The robot turns a drive through a right angle in three places, each time at equal speed. I'd like one gear that works with a copy of itself in all three.

The datum is the point where the two shafts' axes cross. Both are 4.8 mm cross axles or stubs with 1.8 mm arms. Each time one shaft's axle runs straight on through the crossing, so the other shaft's gear must clear it. The next element on each shaft begins 7.9 to 8.1 mm from the crossing and takes the gear's thrust. One pair works in a fork whose cheeks are 8.1 mm either side of the crossing. The torque is at most 0.06 N m, with a stalled motor or a slipping clutch. Speed is up to 220 rpm, dry. Three pairs make six gears a year.

Equal speeds at a right angle mean mitre gears with 45° cones that meet at the crossing point. Twelve teeth on a 6 mm pitch radius keep module 1 teeth while fitting the fork: the gear is trimmed to 13 mm across, which leaves 1.6 mm to each cheek.

Its back is flat, 7.9 mm from the crossing, so the next element stops it within 0.2 mm and holds the mesh in place. The front stops at 4.2 mm. An axle running through the crossing reaches 2.4 mm, so 1.8 mm stays clear.

At a mean radius of about 5.4 mm, 0.06 N m puts 11 N on the teeth. Six small gears with conical teeth suit resin printing, which needs no special cutter. I allow twice the backlash of a spur gear. The cross hole runs right through and grips the axle.

The model, in build123d:

```python
"""Bevel gear 12."""

import math
from functools import cache
from build123d import *

PITCH = 8
PLAY = 0.2  # an element is this much short of its pitches
CROSS_D = 4.75  # a cross hole grips the axle's four tips
CROSS_ARM = 1.82
PRESSURE_ANGLE = 20
ADDENDUM = 0.8
DEDENDUM = 1.05
BACKLASH = 0.14  # off each wheel's teeth, in modules
BEVEL_TEETH = 12
BEVEL_BACK = PITCH - PLAY / 2  # back face from the cone's apex
BEVEL_FRONT = 4.2
BEVEL_D = 13
UP = (Align.CENTER, Align.CENTER, Align.MIN)


def polar(r, degrees):
    return r * math.cos(math.radians(degrees)), r * math.sin(math.radians(degrees))


def turned(*profile):
    """The section of a round body about Z, from (radius, z) corners."""
    with BuildSketch(Plane.XZ) as section:
        Polygon(*profile, align=None)
    return section.sketch


@cache
def cross(across=CROSS_D, arm=CROSS_ARM):
    """The section of a cross hole or a cross axle."""
    with BuildSketch() as section:
        Rectangle(PITCH, arm)
        Rectangle(arm, PITCH)
        Circle(across / 2, mode=Mode.INTERSECT)
    return section.sketch


def flank(teeth, module, tip, root, backlash):
    """One involute flank from root to tip: (radius, degrees from the middle of the tooth)."""
    pitch_r = module * teeth / 2
    base_r = pitch_r * math.cos(math.radians(PRESSURE_ANGLE))
    involute = lambda r: math.tan(a := math.acos(min(base_r / r, 1))) - a
    start = max(base_r, root)
    radii = [root] * (root < start) + [start, (start + tip) / 2, tip]
    return [(r, math.degrees((math.pi / 2 - backlash) / teeth + involute(pitch_r) - involute(r))) for r in radii]


@cache
def make_bevel_gear():
    """A mitre gear: the apex of its cone is the origin, its back faces +Z. The teeth have the involute of the back cone."""
    pitch_r, slant = BEVEL_TEETH / 2, math.sqrt(2)
    cone_r = pitch_r * slant
    side = flank(BEVEL_TEETH * slant, 1, cone_r + ADDENDUM, cone_r - 1.5 * DEDENDUM, 2 * BACKLASH)
    back_cone = Plane((0, 0, 2 * pitch_r), x_dir=(1, 0, -1), z_dir=(1, 0, 1))
    root_slope = (pitch_r - DEDENDUM / slant) / (pitch_r + DEDENDUM / slant)
    with BuildSketch(back_cone) as section:
        with BuildLine():
            rising, falling = ([polar(r, way * a) for r, a in side] for way in (-1, 1))
            ThreePointArc(*rising[1:])
            ThreePointArc(*falling[1:])
            Polyline(rising[1], rising[0], falling[0], falling[1])
            Line(rising[-1], falling[-1])
        make_face()
    with BuildPart() as tooth:
        loft([section.sketch.face().scale(f, about=(0, 0, 0)) for f in (0.55, 1.3)], ruled=True)
    with BuildPart() as part:
        revolve(turned((0, 0), (2 * pitch_r * root_slope, 2 * pitch_r), (0, 2 * pitch_r)), Axis.Z)
        with PolarLocations(0, BEVEL_TEETH):
            add(tooth.part)
        with Locations((0, 0, BEVEL_FRONT)):
            Cylinder(BEVEL_D / 2, BEVEL_BACK - BEVEL_FRONT, align=UP, mode=Mode.INTERSECT)
        extrude(cross(), amount=PITCH, mode=Mode.SUBTRACT)
    return part.part


result = make_bevel_gear()
```
